A bench rig drives an artificial limb joint by a cord from a motor drum. This is its frame; everything else mounts on it.

Datum: x along the frame from the wall's left end, y = 0 at the mounting face with "out" toward the user, z up from the bench.
- Gear motor, warm in use: gearbox 46 x 32 x 23 mm, upright, shaft outward at x = 37.5, z = 87. Its M3 threads lie 9 mm either side of the shaft, 8 mm below and 25 mm above it. A 4 mm bearing plate, 32 x 44 mm, lies on its front. Both go in together from above. The motor itself, 24.4 mm across, stands on the gearbox's top, 31.5 mm above the shaft, with its axis 11.3 mm out. The drum on the shaft is 16.2 mm across and begins 28 mm out.
- Joint axle at x = 113, z = 87: 40 mm across, with a 16.3 mm socket 3 mm deep. On a 28 mm circle it has four screw pilots and, between them, four 4 mm dowels standing out by 6 mm. It passes on 12 N m.
- A sector sweeps 74 mm below the axle's axis, 39 to 70 mm out.
- Circuit board behind: four screws on 52 x 32 mm round x = 62, z = 78.
- Bench plate: four M5 screws on 170 x 50 mm round x = 71, 28 mm out; joint torque up to 10.8 N m.
- Ten a year.

Motor and axle must keep their distance under the cord's pull, so one piece holds both: a 10 mm wall on a 9.5 mm base, with a 14 mm radius at the wall's foot. The sector's lowest point is 13 mm above the bench, which leaves over 3 mm to the base.

I print it in PETG, which stands the motor's warmth better than PLA. It lies on the wall's back, so that the wall's layers run along its load.

The motor sits in a block that is open above. An 8.4 mm slot lets the shaft slide down, and a ledge stops the bearing plate. Four M3 screws through the 2 mm face clamp plate and gearbox.

The dowels centre the axle: standing out by 6 mm, they are 3 mm deep in the wall before its 3 mm spigot meets the socket. The spigot, 16 mm across with 0.15 mm of play all round, only catches the axle if the dowels' slots give. Four milled radial slots, 3.98 mm wide, grip its dowels without play: 12 N m / (4 × 14 mm) is 214 N each, about 9 MPa on the flanks. The slots are 4.8 mm long, to take up scatter in the dowels' circle.

Four blind holes below take M5 inserts, loaded with 10.8 / 0.17 / 2 = 32 N each.

CAD program (CadQuery, mm):

```python
"""Stand."""

import cadquery as cq

TAP_PILOT = 2.3
TAP_CLOSE = 3
BASE_L, BASE_W, BASE_T, BASE_R = 200, 77, 9.5, 12
WALL_L, WALL_T, WALL_H, WALL_R, FOOT_R, SIDE_R = 142, 10, 122, 4, 14, 9
WALL_BLEND, EDGE_BLEND = 2, 1
BASE_INSERTS, BASE_INSERT_L = [(WALL_L / 2 + x, y) for x in (-85, 85) for y in (-3, -53)], 6  # blind, from below: four M5 on 170 x 50 pass the joint's torque to a bench plate
DRUM_X, AXIS_Z, CENTRES = 37.5, 87, 75.5
JOINT_X = DRUM_X + CENTRES
BOX_L = 46
BOX_W = 32
BOX_END = 14.5
CAN_D = 24.4
CAN_OUT = 11.3
BOX_HOLES = [(x, y) for x in (-9, 9) for y in (-8, 25)]
BLOCK_W, BLOCK_D, BLOCK_FACE, BLOCK_SLOT, BLOCK_MOUTH, BLOCK_BLEND = 47, 29, 2, 8.4, 18, 3
BOX_PLAY, BOX_LEDGE, M3_CLOSE = 0.25, 2, 3.1  # the bearing plate stands on a ledge in the block, and the motor's screws fill their holes
CARRIER_T = 4
LIMB_INSERT_HOLE = 5.9
AXLE_CIRCLE = 28
SPIGOT_D = 16
SPIGOT_H = 3
DOWEL_OUT = 6
DOWEL_TIGHT = 3.98
DOWEL_SLOT_W, DOWEL_SLOT_L, DOWEL_SLOT_DEPTH, DOWEL_SLOT_LEAD = DOWEL_TIGHT, 4.8, DOWEL_OUT + 0.5, 0.3
MOTOR_BOARD_HOLES = [(x, y) for x in (-26, 26) for y in (-16, 16)]
MOTOR_BOARD_AT = (62, 78)  # high enough for a power plug to hang below the circuit board

BOX_TOP = BOX_L - BOX_END
CARRIER_FRONT = BLOCK_D - BLOCK_FACE
BOX_FRONT = CARRIER_FRONT - CARRIER_T


def on_wall(x, y, z=AXIS_Z):
    """A workplane in (x, z) that looks out of the wall's front."""
    return cq.Workplane("XZ", origin=(x, y, z))


left, right, front = (WALL_L - BASE_L) / 2, (WALL_L + BASE_L) / 2, WALL_T - BASE_W

wall = (
    on_wall(0, WALL_T, 0)
    .moveTo(-SIDE_R - 1, 1)
    .lineTo(WALL_L + SIDE_R + 1, 1)
    .lineTo(WALL_L + SIDE_R + 1, BASE_T)
    .lineTo(WALL_L + SIDE_R, BASE_T)
    .tangentArcPoint((WALL_L, BASE_T + SIDE_R), relative=False)
    .lineTo(WALL_L, WALL_H - WALL_R)
    .tangentArcPoint((WALL_L - WALL_R, WALL_H), relative=False)
    .lineTo(WALL_R, WALL_H)
    .tangentArcPoint((0, WALL_H - WALL_R), relative=False)
    .lineTo(0, BASE_T + SIDE_R)
    .tangentArcPoint((-SIDE_R, BASE_T), relative=False)
    .lineTo(-SIDE_R - 1, BASE_T)
    .close()
    .extrude(WALL_T + FOOT_R + 1)
)
wall_front = (
    cq.Workplane("YZ", origin=(left, 0, 0))
    .moveTo(-2 * FOOT_R, BASE_T)
    .lineTo(-FOOT_R, BASE_T)
    .tangentArcPoint((0, BASE_T + FOOT_R), relative=False)
    .lineTo(0, WALL_H + 1)
    .lineTo(-2 * FOOT_R, WALL_H + 1)
    .close()
    .extrude(BASE_L)
)
base = (
    cq.Workplane("XY")
    .moveTo(left, WALL_T)
    .lineTo(left, front + BASE_R)
    .tangentArcPoint((left + BASE_R, front), relative=False)
    .lineTo(right - BASE_R, front)
    .tangentArcPoint((right, front + BASE_R), relative=False)
    .lineTo(right, WALL_T)
    .close()
    .extrude(BASE_T)
)
part = wall.cut(wall_front).union(base)
part = part.edges("|X").edges(">Z").edges("<Y").fillet(WALL_BLEND)  # both blends run on round the corners
part = part.edges("|X").edges("<Y").edges(">Z").fillet(EDGE_BLEND)

side = BLOCK_W / 2
block = (
    cq.Workplane("XY", origin=(DRUM_X, 0, AXIS_Z + BOX_TOP - BOX_L))
    .moveTo(EDGE_BLEND - side, -BLOCK_D)
    .lineTo(side - EDGE_BLEND, -BLOCK_D)
    .tangentArcPoint((side, EDGE_BLEND - BLOCK_D), relative=False)
    .lineTo(side, -BLOCK_BLEND)
    .tangentArcPoint((side + BLOCK_BLEND, 0), relative=False)
    .lineTo(side + BLOCK_BLEND + 1, 0)
    .lineTo(side, 1)
    .lineTo(-side, 1)
    .lineTo(-side - BLOCK_BLEND - 1, 0)
    .lineTo(-side - BLOCK_BLEND, 0)
    .tangentArcPoint((-side, -BLOCK_BLEND), relative=False)
    .lineTo(-side, EDGE_BLEND - BLOCK_D)
    .tangentArcPoint((EDGE_BLEND - side, -BLOCK_D), relative=False)
    .close()
    .extrude(BOX_L)
)
part = part.union(block)

# gearbox and bearing plate slide in from above, the shaft down the slot
room = on_wall(DRUM_X, BOX_PLAY).center(0, BOX_TOP - BOX_L / 2)
part = (
    part
    .cut(room.rect(BOX_W + 2 * BOX_PLAY, BOX_L).extrude(BOX_FRONT + 2 * BOX_PLAY))
    .cut(room.rect(BLOCK_SLOT, BOX_L).extrude(BLOCK_D + BOX_PLAY))
    .cut(room.center(0, BOX_LEDGE / 2).rect(BOX_W + 2 * BOX_PLAY, BOX_L - BOX_LEDGE).extrude(CARRIER_FRONT + BOX_PLAY))
)
# the gearbox's way past the wall's top
part = part.cut(
    on_wall(DRUM_X, BOX_PLAY)
    .center(0, (BOX_TOP + WALL_H - AXIS_Z) / 2)
    .rect(BOX_W + 2 * BOX_PLAY, WALL_H - AXIS_Z - BOX_TOP)
    .extrude(WALL_BLEND)
)
part = part.cut(on_wall(DRUM_X, -CARRIER_FRONT).circle(BLOCK_MOUTH / 2).extrude(BLOCK_FACE))
part = part.cut(
    cq.Workplane("XY", origin=(DRUM_X, -CAN_OUT, AXIS_Z + BOX_TOP - 0.5))
    .circle((CAN_D + 1) / 2)
    .extrude(10)
)

# catches the axle if the dowel slots, which centre it, give
spigot = on_wall(JOINT_X, 0).circle(SPIGOT_D / 2).extrude(SPIGOT_H).faces("<Y").edges().chamfer(0.5)
part = part.union(spigot)

wall_screws = (
    on_wall(JOINT_X, WALL_T)
    .polarArray(AXLE_CIRCLE / 2, 45, 360, 4)
    .circle(TAP_CLOSE / 2)
    .extrude(WALL_T)
)
board_screws = (
    on_wall(MOTOR_BOARD_AT[0], WALL_T, MOTOR_BOARD_AT[1])
    .pushPoints(MOTOR_BOARD_HOLES)
    .circle(TAP_PILOT / 2)
    .extrude(WALL_T - 2)
)
box_screws = (
    on_wall(DRUM_X, -CARRIER_FRONT)
    .pushPoints(BOX_HOLES)
    .circle(M3_CLOSE / 2)
    .extrude(BLOCK_FACE)
)
base_inserts = (
    cq.Workplane("XY")
    .pushPoints(BASE_INSERTS)
    .circle(LIMB_INSERT_HOLE / 2)
    .extrude(BASE_INSERT_L + 1.5)
)
part = part.cut(wall_screws).cut(board_screws).cut(box_screws).cut(base_inserts)

# Radial slots with a lead-in, sunk into the wall round the axle's axis
dowels = cq.Workplane("ZX", origin=(JOINT_X, 0, AXIS_Z)).polarArray(AXLE_CIRCLE / 2, 0, 360, 4)
slots = dowels.slot2D(DOWEL_SLOT_L, DOWEL_SLOT_W).extrude(DOWEL_SLOT_DEPTH)
leads = (
    cq.Workplane("ZX", origin=(JOINT_X, 0, AXIS_Z))
    .polarArray(AXLE_CIRCLE / 2, 0, 360, 4)
    .slot2D(DOWEL_SLOT_L + 2 * DOWEL_SLOT_LEAD, DOWEL_SLOT_W + 2 * DOWEL_SLOT_LEAD)
    .extrude(DOWEL_SLOT_LEAD, taper=45)
)
part = part.cut(slots).cut(leads)

result = part
```
